The front of a workstation case's inner frame, 1,000 a year. It keeps the frame square and carries fans. In mm: x from the case's middle, z from its underside.

- Floor at z 0, roof at 583.6, open sides at x ±182. Floor and roof are 1.2 thick, measured here to their outer faces, and each has a 12 mm rim turned inward along the open sides, which the wall must clear. Floor and roof are fixed at x ±45 and ±135, 7 behind the front face.
- Corner plates behind the side edges: fixings 7 back, 18 and 28.5 from floor and roof.
- Centre wall flange: fixings at x -5.8, z 40 to 540, every 100.
- Two fan brackets outside, centred x ±95, z 367: windows 126 x 390, M3 threads at 138 x 340. Each may hold a 2 kg radiator.
- A 120 fan behind, at x -95, z 95, holes 105 square; an air inlet at x +95. Both guarded from fingers.
- The outer panel stands 2.4 off, with M4 studs at (±164, 517) and (±160, 20).

A flat sheet with two windows this large would flap, so it becomes a pan: 1.2 mm galvanised steel DX51D with a 12 mm flange on all four edges. The flanges also take the rivets to floor, roof and corner plates. They stop short of the corners, which can then stay open and unwelded.

The windows leave 24 mm of sheet at each side and 64 between them. Drawn collars, tapped M3, hold the brackets' screws, because 1.2 mm alone gives barely two and a half turns of thread.

Low down I punch the guard straight into the wall instead of adding grilles: 295 holes of 5 mm at 6.2 pitch in each field, 59% open.

Nothing lies under the outer panel at its lower studs. Two embossed seats, 2.4 high and 12 across, hold it off there.

Turret punch, brake and powder coat; rivets on the outer face are countersunk.

CAD program (FreeCAD, mm):

```python
"""Front wall."""

import math

import FreeCAD as App
import Part
from FreeCAD import Vector

WIDTH, HEIGHT = 380, 590
PLATE = 4
SHEET = 1.2  # steel, bent to an inside radius of one thickness
RIM, RIM_LINE = 12, 7  # a flange, and its row of rivets from the outside of the bend
CORNER = 3  # the flanges at floor and roof stop this short of the open sides
SIDE_DEPTH = 8  # side panels
HALF = WIDTH / 2 - SIDE_DEPTH
STAND_OFF = 2 * SHEET  # a mesh and its fan bracket lie between the frame and an aluminium panel
TOP = HEIGHT - PLATE - STAND_OFF
RIVET_HOLE, SINK_D, SINK_ANGLE = 3.4, 6, 120  # takes a DIN 7337 rivet of 3.2, or an M3 screw
M4_CLEAR = 4.5
COLLAR_H = 1.1
DIMPLE_D = 12
FRONT_DIMPLE = (160, 20)
END_RIVET_X = (-135, -45, 45, 135)
FRONT_RIVET_Z = range(40, 541, 100)
GUSSET_HOLES = (18, 28.5)
VENT_X = 95
VENT_Z = 367
STUD_GRID = (138, 300)
MESH_SCREW_GRID = (138, 340)
FAN_HOLES = 105
BRACKET_WINDOW = (126, 390)
GRILLE_HOLE, GRILLE_PITCH = 5, 6.2
LOW_VENT_Z, LOW_COMB = 95, (GRILLE_HOLE, GRILLE_PITCH, ((9, 15), (10, 16)))  # punched in the front wall; the left one guards the fan behind the wall
SHEET_BREAK = 0.2  # the punch's roll-over on one face, and the burr brushed off the other
WINDOW_R = 8

# places on the front, as (x, z)
FRONT_RIVETS = [(SHEET - RIM_LINE, z) for z in FRONT_RIVET_Z]
FRONT_DIMPLES = [(s * FRONT_DIMPLE[0], FRONT_DIMPLE[1]) for s in (-1, 1)]
RIM_STUDS = [(s * (VENT_X + STUD_GRID[0] / 2), VENT_Z + STUD_GRID[1] / 2) for s in (-1, 1)]
FAN_SCREWS = [(-VENT_X + i * FAN_HOLES / 2, LOW_VENT_Z + j * FAN_HOLES / 2) for i in (-1, 1) for j in (-1, 1)]  # the fan behind the wall
FRONT_COLLARS = [
    (s * VENT_X + i * MESH_SCREW_GRID[0] / 2, VENT_Z + j * MESH_SCREW_GRID[1] / 2)
    for s in (-1, 1) for i in (-1, 1) for j in (-1, 1)
]
POST_RIVET_Z = [z for v in GUSSET_HOLES for z in (v, TOP - v)]

X, Y, Z = Vector(1, 0, 0), Vector(0, 1, 0), Vector(0, 0, 1)


def folded(half, length):
    """A channel of bent sheet, 2 * half wide, with its outer face on y = 0."""
    outer, inner = 2 * SHEET, SHEET
    bend_x = half - outer

    def point(x, y):
        return Vector(x, y, -length / 2)

    def skin(radius):
        x, y = bend_x + radius, outer - radius
        d = radius * math.sqrt(0.5)
        return [
            Part.LineSegment(point(-x, RIM), point(-x, outer)),
            Part.Arc(point(-x, outer), point(-bend_x - d, outer - d), point(-bend_x, y)),
            Part.LineSegment(point(-bend_x, y), point(bend_x, y)),
            Part.Arc(point(bend_x, y), point(bend_x + d, outer - d), point(x, outer)),
            Part.LineSegment(point(x, outer), point(x, RIM)),
        ]

    left, right = [
        Part.LineSegment(point(s * half, RIM), point(s * (half - SHEET), RIM)) for s in (-1, 1)
    ]
    outline = skin(outer) + [right] + skin(inner)[::-1] + [left]
    profile = Part.Wire([curve.toShape() for curve in outline])
    return Part.Face(profile).extrude(Vector(0, 0, length))


def narrow(face):
    """Whether a face is a cut edge of the sheet."""
    return 2 * face.Area < SHEET * sum(side.Length for side in face.Edges)


def sunk_hole(start, direction, hole_d, sink_d, angle, depth):
    """A cutter for a countersunk hole."""
    sink_h = sink_d / 2 / math.tan(math.radians(angle / 2))
    hole = Part.makeCylinder(hole_d / 2, depth, start, direction)
    return hole.fuse(Part.makeCone(sink_d / 2, 0, sink_h, start, direction))


# the pan
wall = folded(HALF, TOP - 2 * (RIM + 0.3)).fuse(
    folded(TOP / 2 - SHEET, 2 * (HALF - CORNER)).rotated(Vector(0, 0, 0), Y, -90)
)
wall = wall.removeSplitter().translated(Vector(0, 0, TOP / 2))

# bracket windows
windows = []
for x in (-VENT_X, VENT_X):
    width, height = BRACKET_WINDOW
    window = Part.makeBox(width, SHEET, height, Vector(x - width / 2, 0, VENT_Z - height / 2))
    corners = [e for e in window.Edges if abs(e.tangentAt(e.FirstParameter).y) > 0.9]
    windows.append(window.makeFillet(WINDOW_R, corners))
wall = wall.cut(windows)

# embossed seats for a panel, each with a hole for its stud
humps = [
    Part.makeCone(DIMPLE_D / 2 + STAND_OFF, DIMPLE_D / 2, STAND_OFF, Vector(x, 0, z), -Y)
    for x, z in FRONT_DIMPLES
]
wall = wall.fuse(humps).cut([hump.translated(Vector(0, SHEET, 0)) for hump in humps])
wall = wall.cut([
    Part.makeCylinder(M4_CLEAR / 2, 2 * STAND_OFF, Vector(x, -STAND_OFF, z), Y)
    for x, z in FRONT_DIMPLES + RIM_STUDS + FAN_SCREWS
])

# low vents, each a staggered field of round holes
hole_d, pitch, grids = LOW_COMB
for x in (-VENT_X, VENT_X):
    for columns, rows in grids:
        wall = wall.cut([
            Part.makeCylinder(
                hole_d / 2,
                2 * SHEET,
                Vector(
                    x + (i - (columns - 1) / 2) * pitch * 3 ** 0.5,
                    0,
                    LOW_VENT_Z + (j - (rows - 1) / 2) * pitch,
                ),
                Y,
            )
            for i in range(columns) for j in range(rows)
        ])

# break the cut edges on both faces; the edges across the thickness stay sharp
cut_edges = [
    side
    for face in wall.Faces if narrow(face)
    for side in face.Edges if abs(side.Length - SHEET) > 1e-3
]
wall = wall.makeChamfer(SHEET_BREAK, cut_edges)

# rivet holes stay square
rivets = [
    sunk_hole(Vector(x, 0, z), Y, RIVET_HOLE, SINK_D, SINK_ANGLE, 2 * SHEET)
    for x, z in FRONT_RIVETS
]
rivets += [
    sunk_hole(Vector(s * HALF, RIM_LINE, z), X * -s, RIVET_HOLE, SINK_D, SINK_ANGLE, 2 * SHEET)
    for s in (-1, 1) for z in POST_RIVET_Z
]
rivets += [
    Part.makeCylinder(RIVET_HOLE / 2, TOP, Vector(x, RIM_LINE, 0), Z)
    for x in END_RIVET_X
]
wall = wall.cut(rivets)

# drawn collars, tapped M3, with the rim of the hole broken
wall = wall.fuse([
    Part.makeCylinder((3 + SHEET) / 2, COLLAR_H, Vector(x, SHEET, z), Y)
    for x, z in FRONT_COLLARS
])
wall = wall.cut([
    sunk_hole(Vector(x, SHEET + COLLAR_H, z), -Y, 3, 3 + 2 * SHEET_BREAK, 90, 2 * STAND_OFF)
    for x, z in FRONT_COLLARS
])

result = wall
Part.show(result)
```
